Hold the outer ring of a motor's front ball bearing in its aluminium can, so that the reducer's thrust, up to 160 N either way, can't shift the rotor. The can's own lip backs the bearing on the far side.

The bearing is 25 × 37 × 7 mm and stands 0.1 mm proud of the can's flat floor. Measured from that floor toward the motor:

- The floor is free out to 83 mm diameter and is 8.9 mm thick outside the bearing.
- From 1.1 mm up, the windings leave only 65 mm diameter free.
- From 3.6 mm up, a rotor collar of 54 mm diameter turns.
- Inside, a shaft shoulder of 27.4 mm diameter turns.

The can's other side is open to tools until the reducer goes on. There is a motor like this in three joints of each robot: 1,200 a year.

There is only 3.6 mm between floor and rotor, too little for a plate with screw heads on top. So the plate holds the threads, and the screws come through the floor from the reducer's side.

It is a flat ring of S235, 2 mm thick, laser cut, drilled and tapped, then blackened. Steel gives the three M2.5 threads more than four turns in that thickness. They share 160 N, 53 N each. Above the ring 1.5 mm stay free under the rotor collar.

The bore is 34 mm, so it laps the bearing's outer ring by 1.5 mm and leaves 3.3 mm round the shaft's shoulder. The outside is 53 mm, which passes inside the windings. The threads lie on a 45 mm circle, between bearing and rim. As the bearing stands proud, the ring presses on it before it meets the floor, and so clamps. The brief's 0.1 mm, from a seat 6.9 mm deep, holds only for a bearing of full width: a standard one may be 0.12 mm narrower. It would then lie 0.02 mm below the floor, and the thrust could shift the rotor. So the can's designer is asked for a seat 6.80 to 6.85 mm deep, in which every bearing stands 0.03 to 0.2 mm proud. Only the can's floor drops for it, by 0.05 to 0.1 mm; bearing and ring stay where they are.

The model, in build123d:

```python
"""Large bearing retainer. z runs from the bearing's face, not from the can's floor, toward the motor."""

import math
from types import SimpleNamespace as Sizes
from build123d import *

RETAINER = Sizes(lap=1.5, nip=0.2, screws=3)  # it laps the front bearing's outer ring, which stands proud of the can's floor by the nip, and by 0.03 if bearing and seat are at their worst
BIG = Sizes(
    name="Large", m=4, lock_m=3, count=8, plate=5, front=12, pilot_r=36, centre=85, length=156, slant=18, seam=27, cap_edge=8, badge_d=0,
    ring_bore=40, ring_d=95, ring_w=15, ring_z=13, race_d=64, inner_pcd=52, outer_pcd=83, ring_screws=16,  # of the outer bearing ring, and as many of the circular spline between them
    size=25, cup_z=29, cup_d=62, cup_boss=6, cup_bore=20, cup_pcd=30, cup_m=6, recess=42, spline_z=51, spline_d=85, spline_w=10, spline_pcd=75,
    dowel=Sizes(d=4, length=12, sunk=8, pcd=34),
    can_d=97, can_end=103, post_r=39, shield_r=45.5, shield_end=108, lead_r=36.5,
    stator_d=85, stack=18, stack_z=77.5, winding=5.5, gap_d=63, rotor_bore=51, windows=8,
    ball="6805", journal=25, seat=24, ball_d=37, ball_w=7, ball_z=(64, 98.5), shaft_bore=18, flats=22,
    tube_d=15, tube_bore=12, tube_ball_d=21, seal_d=21, star_r=22, magnet_d=34.5, chip_r=13.5, board_r=43,
    retainer=Sizes(t=2, r=26.5, screw_r=22.5), small_m=2.5, spline_sink=6.5,
    clutch=Sizes(d=34, t=0.7, cone=1.1, squeeze=0.8),  # 670 N, and 600 on a stack 0.3 thin: oiled, the star slips at 1.8 to 2.9 N m, and J2's full load asks 1.15
    clip=Sizes(t=1.2, groove=22.9, slot=1.3, lug=4.4, back=3, hole=2, wide=4, gap=4.5),  # DIN 471
    screws=Sizes(coupling=12, lock=12, inner=16, outer=20, cup=30, spline=30, small=8),
    ratio=120, motor_nm=1.9, amps=13.7, rated=140, peak=200, speed=150,  # the motor gives 160 through the reducer's 70%; rated is the reducer's limit for average torque
    grams=Sizes(inner=230, outer=390, spline=175, cup=85, cam=158, stack=227, windings=169, rotor=156))
Z = Vector(0, 0, 1)
CUT = Mode.SUBTRACT
PITCH = {2: 0.4, 2.5: 0.45, 3: 0.5, 4: 0.7, 5: 0.8, 6: 1, 8: 1.25, 10: 1.5, 12: 1.75, 16: 2}


def polar(r, angle, z=0):
    return Vector(r * math.cos(math.radians(angle)), r * math.sin(math.radians(angle)), z)


def circle_of(r, count, z=0, start=0):
    return [polar(r, start + 360 * k / count, z) for k in range(count)]


def outline(points, plane=Plane.XY):
    """A sketch through (x, y) or (x, y, corner radius)."""
    with BuildSketch(plane) as sketch:
        Polygon(*[p[:2] for p in points], align=None)
        for x, y, r in (p for p in points if len(p) > 2):
            fillet(sketch.vertices().sort_by_distance((x, y, 0))[0], r)
    return sketch.sketch


def chamfered(profile):
    """The corners of a turned profile of (r, z) or (r, z, chamfer)."""
    corners = []
    for before, p, after in zip(profile[-1:] + profile[:-1], profile, profile[1:] + profile[:1]):
        at = Vector(*p[:2])
        ends = [at + (Vector(*q[:2]) - at).normalized() * p[2] for q in (before, after)] if len(p) > 2 else [at]
        corners += [(e.X, e.Y) for e in ends]
    return corners


def spin(profile, mode=Mode.ADD):
    revolve(outline(chamfered(profile), Plane.XZ), Axis.Z, mode=mode)


def ring(bore, d, z0, z1, *edge):
    return [(bore / 2, z0, *edge), (d / 2, z0, *edge), (d / 2, z1, *edge), (bore / 2, z1, *edge)]


def holes(at, way, d, depth, tap=False, blind=False, sink=None, ream=False, pitch=None):
    """Like holes: their mouths, the way into the metal, and a counterbore (d, depth)."""
    return Sizes(at=[Vector(p) for p in at], way=Vector(way), d=d, depth=depth, tap=tap, blind=blind, sink=sink, ream=ream, pitch=pitch or (PITCH[d] if tap else 0))


def hole_form(h):
    """One hole along z: counterbore, bore, and the core hole that runs on under a blind thread."""
    steps = [h.sink] * bool(h.sink) + [(h.d, h.depth)] + [(h.d - h.pitch, h.depth + 3 * h.pitch)] * (h.tap and h.blind)
    corners = [(d / 2, 0, z) for (d, end), (_, start) in zip(steps, [(0, 0)] + steps) for z in (start, end)]
    return Solid.revolve(Face(Wire.make_polygon([(0, 0, 0), *corners, (0, 0, steps[-1][1])])), 360, Axis.Z)


def drill(*groups):
    if groups:
        add([Plane(p, z_dir=h.way).location * form for h in groups for form in [hole_form(h)] for p in h.at], mode=CUT)


def turned(profile, *groups):
    with BuildPart() as piece:
        spin(profile)
        drill(*groups)
    return piece.part


def retainer_threads(d):
    return holes(circle_of(d.retainer.screw_r, RETAINER.screws), Z, d.small_m, d.retainer.t, tap=True)


d = BIG

result = turned(ring(d.ball_d - 2 * RETAINER.lap, 2 * d.retainer.r, 0, d.retainer.t), retainer_threads(d))
```
